- Keeps tissue shavings from falling through the slot in a microtome's front plate. It rides on the carriage behind the plate.
- Datum: the axis of the carriage's feed cylinder, which is 39.96 mm in diameter and slides through the shield.
- The carriage travels 59 mm down from its top position. There the slot, 50 mm wide, runs from 25 mm above the axis to 84 mm below it.
- The slot must be practically closed at mid-stroke, when the specimen's middle passes the blade. Part of it may open towards the ends.
- The carriage's front has two M4 threads, 12 mm to each side and 42 mm above the axis.
- Room: 5.65 mm between carriage and plate. At the bottom of the stroke the base is 56 mm below the axis; at the top, a cover is 76 mm above it.
- No load beyond shavings; -30 °C and ethanol.
- 400 a year.

A flat sheet is enough, laser-cut from 1.21 mm stainless steel, which needs no coating against ethanol and meltwater. It takes little of the 5.65 mm gap and leaves 4.4 mm for screw heads and running clearance.

The height comes from mid-stroke. The axis is then 29.5 mm below its top position, and the slot reaches 54.5 mm above it and 54.5 mm below. The shield extends 60 mm up and 54 mm down, so only the last 0.5 mm of the slot's rounded lower end shows. More length below is not available: at the bottom of the stroke 2 mm remain to the base.

Towards the ends the slot does open, by 30 mm below the shield at the top of the stroke and by 24 mm above it at the bottom. The brief allows that, though shavings can get in there while a tall specimen is cut.

At 58 mm wide it overlaps the slot by 4 mm on each side. The 40.6 mm hole leaves 0.3 mm round the sliding cylinder.

CAD program (OpenSCAD, mm):

```openscad
// Slot shield.

$fn = 96;

STAINLESS = 1.21;
CARRIAGE_TOP = 60;
CYLINDER = 40;
SHIELD_SCREWS = [[-12, 42], [12, 42]];

module shield() {
    linear_extrude(STAINLESS)
        difference() {
            translate([-29, -54])
                square([58, CARRIAGE_TOP + 54]);
            circle(d = CYLINDER + 0.6);
            for (p = SHIELD_SCREWS)
                translate(p)
                    circle(d = 4.5);
        }
}

shield();
```
